At the tail of a 28 kg indoor robot, one part joins two casters, a ballast block and the docking parts to the chassis. 1,000 a year.

Datum: the floor, midway between the caster swivels; x forward, y sideways, z up.
- Casters: y ±73, plate tops at z 66, four M5 screws on a 38 mm square. Wheels sweep 41 mm round each swivel.
- Base plate: top at z 27, rear edge at x 44, screw holes at x 51, y ±28.
- Deck overhead, on two M5 posts at x 8, y ±36.
- Ballast, 1.8 kg: hangs from z 66 by M6 screws at x 9 and −28.
- Two floor sensors look down at x −41, y ±54.
- Facing back at x −58: three dock receivers at z 126, y 0 and ±37; a contact carrier at z 94, needing a 76 x 21 mm opening and M3 screws at y ±46; shell screws M4 at z 94, y ±59.
- Each floor sensor and dock receiver looks out through an 11 mm snout, between two M3 screws 26 mm apart along y.
- Load: 140 N upward on each caster.

The interfaces lie on two levels and one rear wall, so a single strip of 3 mm S235 steel, laser cut, bent three times and zinc plated, reaches them all. A foot lies on the base plate, a riser climbs to a shelf at 66 mm, and the shelf turns up into the rear wall.

The shelf is 204 mm wide, but foot and riser only 88 mm. The riser's edge then stays 45 mm from each swivel, clear of the 41 mm sweep. A riser of full width would stand 34 mm away and be struck.

Even without help from the posts, 280 N at the trailing wheels, 67 mm behind the foot's screws, bends the foot with 18.8 N m. Beside the screw holes 75 mm of its width remain, which see 166 MPa, about 70 percent of the yield.

Caster, foot and shell screws get clinch nuts, since 3 mm of sheet is thinner than these screws. The M3 holes for the sensors, dock receivers and contact carrier are tapped directly.

CAD program (OpenSCAD, mm):

```openscad
/*
Caster bridge. Its x counts from a point 144 mm ahead of the brief's datum; y and z are the brief's.
*/

$fn = 96;

CASTER_X = -144;
CASTER_Y = 73;  // as far apart as they can swivel inside the lower edge of the robot's shell
BASE_Z = 24;
BASE_T = 3;
FLOOR = BASE_Z + BASE_T;
TAIL_POSTS = [[-136, 36], [-136, -36]];
CASTER_H = 66;
CASTER_HOLES = 38;
BRIDGE_SCREWS = [[-93, 28], [-93, -28]];
BRIDGE_RISER_X = -108;
BRIDGE_RISER_Y = 44;
TAIL_X = -202;
TAIL_Z = 94;
TAIL_SCREW_Y = 59;
INSULATOR_SCREW_Y = 46;
TAIL_WEIGHT_SCREWS = [[-135, 0], [-172, 0]];
TAIL_FLOOR_SENSORS = [[-185, 54], [-185, -54]];
SENSOR_HOLES = 26;  // the floor sensors and the dock receivers share a case
DOCK_EYES = [for (y = [-37, 0, 37]) [y, 126]];  // over the charging contacts
// self-clinching nuts, wherever a sheet is thinner than its screw
NUT_HOLE_M4 = 5.4;
NUT_HOLE_M5 = 6.4;

SHEET_T = 3;
SHEET_WIDTH = 204;
CASTER_BRIDGE = [
    [-84, FLOOR + 1.5],
    [BRIDGE_RISER_X, FLOOR + 1.5],
    [BRIDGE_RISER_X, CASTER_H + 1.5],
    [TAIL_X + 1.5, CASTER_H + 1.5],
    [TAIL_X + 1.5, 137]
];

function corners(length, width, at = [0, 0]) =
    [for (i = [1, -1], j = [1, -1]) at + [i * length / 2, j * width / 2]];

function pair(x, y) = [[x, y], [-x, y]];

DOCK_SCREWS = [for (p = DOCK_EYES, side = [1, -1]) p + [side * SENSOR_HOLES / 2, 0]];
TAIL_SENSOR_SCREWS = [for (p = TAIL_FLOOR_SENSORS, side = [1, -1]) p + [0, side * SENSOR_HOLES / 2]];
CASTER_SCREWS = [for (y = [CASTER_Y, -CASTER_Y]) each corners(CASTER_HOLES, CASTER_HOLES, [CASTER_X, y])];

function unit(v) = v / norm(v);
function left(v) = [-v[1], v[0]];

// Right-angled bend at b, on the way from a to c, shifted to the left of the middle line
function bend(a, b, c, radius, shift) =
    let (
        u = unit(a - b),
        v = unit(c - b),
        centre = b + radius * (u + v),
        r = radius - shift * sign(cross(-u, v)),
        steps = $fn / 4
    )
    [for (i = [0 : steps]) centre - r * (cos(90 * i / steps) * v + sin(90 * i / steps) * u)];

// One face of the sheet, from end to end
function face(line, radius, shift) =
    let (n = len(line))
    [
        line[0] + shift * left(unit(line[1] - line[0])),
        for (i = [1 : n - 2]) each bend(line[i - 1], line[i], line[i + 1], radius, shift),
        line[n - 1] + shift * left(unit(line[n - 1] - line[n - 2]))
    ];

// Bent sheet: its middle line in x and z, and its width across y. The inside radius is one thickness.
module bent(line, thickness, width) {
    one = face(line, 1.5 * thickness, thickness / 2);
    other = face(line, 1.5 * thickness, -thickness / 2);
    rotate([90, 0, 0])
        linear_extrude(width, center = true)
            polygon(concat(one, [for (i = [len(other) - 1 : -1 : 0]) other[i]]));
}

// Round holes that reach this far to both sides of the plane.
module holes(spots, diameter, depth) {
    for (p = spots)
        translate(p)
            cylinder(d = diameter, h = 2 * depth, center = true);
}

module window(at, length, width, radius, depth) {
    translate(at)
        linear_extrude(2 * depth, center = true)
            offset(r = radius)
                square([length - 2 * radius, width - 2 * radius], center = true);
}

// Draws on the tail's outer face: x along y, y up
module on_tail() {
    translate([TAIL_X, 0, 0])
        rotate([90, 0, 90])
            children();
}

difference() {
    bent(CASTER_BRIDGE, SHEET_T, SHEET_WIDTH);

    translate([0, 0, FLOOR])
        holes(BRIDGE_SCREWS, NUT_HOLE_M5, 4);

    translate([0, 0, CASTER_H]) {
        holes(CASTER_SCREWS, NUT_HOLE_M5, 4);
        holes(TAIL_POSTS, 6.2, 4);
        holes(TAIL_WEIGHT_SCREWS, 6.6, 4);
        holes(TAIL_FLOOR_SENSORS, 12, 4);
        holes(TAIL_SENSOR_SCREWS, 3, 4);
    }

    on_tail() {
        holes(DOCK_EYES, 12, 4);
        holes(DOCK_SCREWS, 3, 4);
        holes(pair(TAIL_SCREW_Y, TAIL_Z), NUT_HOLE_M4, 4);
        holes(pair(INSULATOR_SCREW_Y, TAIL_Z), 3, 4);
        window([0, TAIL_Z], 76, 21, 3, 4);
    }

    for (side = [0, 1])
        mirror([0, side, 0]) {
            on_tail()
                linear_extrude(8, center = true)
                    polygon([[55, 138], [77, 84], [77, 138]]);
            linear_extrude(140)
                polygon([[-210, 75], [-192, 75], [-176, 104], [-210, 104]]);
            window([BRIDGE_RISER_X + 12, BRIDGE_RISER_Y + 40], 40, 80, 3, 80);
        }
}
```
